Guides the carbon brush that takes welding current from a turning table. Datum: the mounting face, with z 0 at the lower end of the brush's guide.

- Brush: 25 x 12.5 x 43 mm, upright, its middle 16.75 mm before the face. It rubs on the table at z 41 and must feed up by 15 mm as it wears.
- Mounting: two M5 hexagon bolts, 8 mm across flats, at z -5 and 12, with nuts behind the face. A 0.5 mm PET pad behind the holder and nylon bushes round the bolts insulate it from the earthed frame.
- Spring: a 10 mm wide strip coil of 12 mm lifts the brush from below with 7 N. It hangs on a hairpin clip, 14 mm wide and 10 mm deep, in front of the brush.
- The clip goes in from below and catches with a sprung latch, 6 mm wide, whose end lies at z 4.5. Fingers must free it.
- Warm, dusty, at welding voltage.
- 3,000 a year.

Guide, bolt slot and clip pocket in one body would mean much milling from solid. At 3,000 a year a die pays, so the holder is cast in A380, with walls of about 2 mm, and 3.9 mm between the guide and the hollows and slot behind it.

The outside has 1 degree of draft and the cores 2.5 or more. A brush would rock in a tapered guide, so its way is broached parallel to 25.2 x 12.7 mm, 0.2 mm of play. It guides the brush up to z 25.5, so after 15 mm of wear 12.5 mm of the brush is still held.

At the back a milled T slot, 8.4 mm wide with a 2.5 mm lip, holds the bolt heads from turning. The holder slides up over them, so no spanner is needed in front.

A nose 20 mm wide forms the clip's pocket. A slot between pocket and guide lets the coil climb with the brush. The window for the latch has its sill at z 4.5 and is cored by a slide. A second slide forms the flat back, its two hollows and a plain groove, 5 mm wide and 6 mm deep, which is then milled out to the T slot. Hollows, groove and two channels in the foot keep thick lumps out of the casting, so the metal doesn't sink.

The model, in build123d:

```python
"""Brush holder."""

import math
from build123d import *

SIDES = (-1, 1)  # left, right
CLEAR = {3: 3.4, 4: 4.5, 5: 5.5, 6: 6.6}  # clearance holes, medium
HOLDER_W, HOLDER_T, HOLDER_LOW, HOLDER_H = 31, 8.5, -13, 25.5
BRUSH_BOX_W, BRUSH_BOX_Y = 29.6, -25.7
LAND_W, LAND_T = 22.5, 0.6  # the raised strip on the brush box's front
NOSE_W, NOSE_Y, NOSE_H, HOLDER_WALL, DRAFT, CORE_DRAFT = 20, -37, 22.5, 2, 1, 2.5
POCKET_Y = (NOSE_Y + HOLDER_WALL, -25)
LATCH_WINDOW_W, LATCH_SILL = 8.5, 4.5
BRUSH_W = 25
BRUSH_T = 12.5
BRUSH_Y = -16.75
BRUSH_PLAY = 0.2
T_SLOT_W = 8.4
T_SLOT_T = 4
T_SLOT_LIP = 2.5
COIL_SLOT = 11
LEAN = math.tan(math.radians(CORE_DRAFT))


def drafted(width, ys, z0, z1, draft=DRAFT):
    """A block between the two ys that narrows from z0 to z1."""
    with BuildPart(mode=Mode.PRIVATE) as block:
        with BuildSketch(Plane.XY.offset(z0)):
            with Locations((0, sum(ys) / 2)):
                RectangleRounded(width, abs(ys[1] - ys[0]), 0.8)
        extrude(amount=z1 - z0, taper=draft)
    return block.part


def holder_outside():
    with BuildPart(mode=Mode.PRIVATE) as holder:
        for end in (HOLDER_H, HOLDER_LOW):
            add(drafted(HOLDER_W, (-HOLDER_T, HOLDER_WALL), 0, end))
        add(drafted(BRUSH_BOX_W, (BRUSH_BOX_Y, -HOLDER_WALL), 0, HOLDER_H))
        add(drafted(LAND_W, (BRUSH_BOX_Y - LAND_T, BRUSH_Y), 0, HOLDER_H))
        add(drafted(NOSE_W, (NOSE_Y, BRUSH_Y), 0, NOSE_H))
        split(bisect_by=Plane.XZ, keep=Keep.TOP)
    return holder.part


def holder_pocket():
    """Room for the clip, and the slot through which the spring's coil climbs."""
    with BuildPart(mode=Mode.PRIVATE) as pocket:
        add(drafted(NOSE_W - 2 * HOLDER_WALL, POCKET_Y, 0, NOSE_H - HOLDER_WALL, CORE_DRAFT))
        add(drafted(COIL_SLOT + 1, (POCKET_Y[1] - HOLDER_WALL, BRUSH_Y), 0, NOSE_H - HOLDER_WALL, CORE_DRAFT))
    return pocket.part


def holder_window(front=NOSE_Y):
    """The latch's window widens from the pocket's wall to that y, as draft for its slide; it is open at the top."""
    wider = (POCKET_Y[0] - front) * LEAN
    with BuildPart(mode=Mode.PRIVATE) as window:
        with BuildSketch(Plane((0, front, LATCH_SILL - wider), x_dir=(-1, 0, 0), z_dir=(0, 1, 0))):
            Rectangle(LATCH_WINDOW_W + 2 * wider, NOSE_H + 1 - LATCH_SILL + 2 * wider, align=(Align.CENTER, Align.MIN))
        extrude(amount=POCKET_Y[0] + 1 - front, taper=CORE_DRAFT)
    return window.part


HOLLOW_X = (T_SLOT_W / 2 + HOLDER_WALL, HOLDER_W / 2 - HOLDER_WALL - 0.3)


def holder_hollows():
    """Two pockets in the back keep the walls even."""
    with BuildPart(mode=Mode.PRIVATE) as hollows:
        with BuildSketch(Plane.XZ):
            with Locations(*[(side * sum(HOLLOW_X) / 2, HOLDER_H / 2) for side in SIDES]):
                RectangleRounded(HOLLOW_X[1] - HOLLOW_X[0], HOLDER_H - 2 * HOLDER_WALL, 1.5)
        extrude(amount=HOLDER_T - HOLDER_WALL, taper=4)
    return hollows.part


def holder_channels():
    """Below the brush box the foot is open to the front, on both sides of the T slot."""
    with BuildPart(mode=Mode.PRIVATE) as channels:
        with Locations(*[(side * sum(HOLLOW_X) / 2, 0) for side in SIDES]):
            add(drafted(HOLLOW_X[1] - HOLLOW_X[0], (-HOLDER_T - HOLDER_WALL, -HOLDER_WALL), HOLDER_LOW, 0, CORE_DRAFT))
    return channels.part


tall = 3 * HOLDER_H
with BuildPart() as holder:
    add(holder_outside())
    add([holder_pocket(), holder_window(), holder_hollows(), holder_channels()], mode=Mode.SUBTRACT)
    with Locations((0, BRUSH_Y)):
        Box(BRUSH_W + BRUSH_PLAY, BRUSH_T + BRUSH_PLAY, tall, mode=Mode.SUBTRACT)
    with Locations((0, -T_SLOT_LIP - T_SLOT_T / 2)):
        Box(T_SLOT_W, T_SLOT_T, tall, mode=Mode.SUBTRACT)
    Box(CLEAR[5], 2 * T_SLOT_LIP + 1, tall, mode=Mode.SUBTRACT)

result = holder.part
```
